Sliding doors on a delivery robot are pulled by an endless toothed belt on each side. This part fixes the belt to the door's steel strap, or on one door to a 16 mm spacer inside it with the same holes. Datum: the face that it sits on, called the strap below, at the middle of the belt loop; y across the loop, z along the belt.

- Belt: GT2, 2 mm pitch, 6 wide, 0.75 thick at its land, teeth toward the loop's inside. It lies 2.5 to 8.5 from the strap.
- Grip the run whose toothed side is at y −12.5. The other run, at y +12.5, must pass freely.
- The body frame is 13 from the strap.
- The strap has holes of 3.4 at y −1, z ±7.
- Pull: up to 60 N, either way, should one belt carry all.
- It must fit after the belt is looped and tensioned.
- 12,000 a year.

An endless belt has no end to thread in, so the clamp slides over it from the side. It has a slot 1.5 wide at the base, open toward the frame, with a plain wall behind the belt and eight teeth of belt pitch in front. There the teeth leave 0.75, the belt's own thickness, so it cannot jump.

At 60 N each tooth takes 7.5 N. Over a root of 0.9 × 6 mm, the mean of its taper, that is 1.4 MPa, little for nylon. Moulding gives the fine teeth at no extra cost, and nothing on the part is undercut. Dead square to the strap, walls and teeth 7.2 deep would drag in the mould. So their faces have 0.7° of draft, like the bosses, opening toward the frame. The gap at the teeth grows from 0.75 at the base to 0.93 at the mouth, still too narrow for the belt to jump.

The base is 2.3 thick, so the belt's edge just clears it. The walls reach 9.5, past the belt's far edge, and leave 3.5 to the frame. The base ends at y 4, well short of the returning run.

Two bosses behind the toothed wall take 3 mm thread-forming screws through the strap. Their holes run right through.

The part in build123d (millimetres):

```python
"""Belt clamp. Origin on the strap, in the middle of the belt loop; the frame lies toward -x. Eight teeth of GT2 pitch take the belt's run at y -12.5."""

from math import radians, tan
from build123d import *

DRAFT = tan(radians(0.7))
BOSS_D = 6.2
PULLEY_D = 24.95
BELT_T = 0.75
CLAMP_HOLES = [(-1, -7), (-1, 7)]  # from the belt loop's middle
ADD = Mode.ADD
CUT = Mode.SUBTRACT
WAYS = {"X": Vector(1, 0, 0), "Y": Vector(0, 1, 0), "Z": Vector(0, 0, 1)}


def across(axis, at):
    """The sketch plane square to an axis. Its coordinates are (y, z), (x, z) or (x, y)."""
    if isinstance(axis, Plane):
        return axis.offset(at)
    return {"X": Plane.YZ.offset(at), "Y": Plane.XZ.offset(-at), "Z": Plane.XY.offset(at)}[axis]


def outline(*corners):
    """A polygon of corners (u, v) or (u, v, radius)."""
    points = [c[:2] for c in corners]
    area = sum(a[0] * b[1] - a[1] * b[0] for a, b in zip(points, points[1:] + points[:1]))
    with BuildSketch() as sketch:
        Polygon(*(points if area > 0 else points[::-1]), align=None)
        for u, v, r in (c for c in corners if len(c) == 3 and c[2]):
            fillet(sketch.vertices().sort_by_distance((u, v, 0))[0], r)
    return sketch.sketch


def rect(u0, u1, v0, v1, r=0):
    with BuildSketch() as sketch:
        with Locations(((u0 + u1) / 2, (v0 + v1) / 2)):
            RectangleRounded(abs(u1 - u0), abs(v1 - v0), r) if r else Rectangle(abs(u1 - u0), abs(v1 - v0))
    return sketch.sketch


def discs(d, spots=((0, 0),)):
    with BuildSketch() as sketch:
        with Locations(*spots):
            Circle(d / 2)
    return sketch.sketch


def pad(sketch, axis, a, b, mode=ADD):
    way = axis.z_dir if isinstance(axis, Plane) else WAYS[axis]
    extrude(across(axis, a) * sketch, amount=b - a, dir=way, mode=mode)


def drill(d, spots, axis, a, b):
    pad(discs(d, spots), axis, a, b, CUT)


def taper(axis, *sections, mode=ADD):
    """A ruled loft through (place along the axis, sketch)."""
    loft([across(axis, at) * sketch for at, sketch in sections], ruled=True, mode=mode)


def rib(u0, u1, v0, v1, axis, root, tip, mode=ADD):
    """A drafted wall, full size at the root."""
    d = DRAFT * abs(tip - root)
    taper(axis, (root, rect(u0, u1, v0, v1)), (tip, rect(u0 + d, u1 - d, v0 + d, v1 - d)), mode=mode)


def pegs(d, spots, axis, root, tip, mode=ADD):
    """Drafted round posts or cored holes, d across at the tip."""
    for spot in spots:
        taper(axis, (root, discs(d + 2 * DRAFT * abs(tip - root), [spot])), (tip, discs(d, [spot])), mode=mode)


land, base, deep = -PULLEY_D / 2, -2.3, -9.5
back = land - BELT_T
fall = DRAFT * (base - deep)  # how far each face of a tooth draws back from base to mouth
with BuildPart() as clamp:
    pad(rect(back - 2.4, 4, -11, 11, 1), "X", base, 0)
    rib(back - 2.4, back, -9, 9, "X", base, deep)
    rib(land + 0.75, land + 3, -9, 9, "X", base, deep)
    for k in range(8):
        z = 2 * k - 7
        foot, mouth = (
            outline((land + d, z - 0.35 + d), (land + d, z + 0.35 - d), (land + 0.8 + d, z + 0.5 - d), (land + 0.8 + d, z - 0.5 + d))
            for d in (0, fall)
        )
        taper("X", (base, foot), (deep, mouth))
    pegs(BOSS_D + 0.6, CLAMP_HOLES, "X", -2, deep)
    drill(2.5, CLAMP_HOLES, "X", deep, 0)

result = clamp.part
```
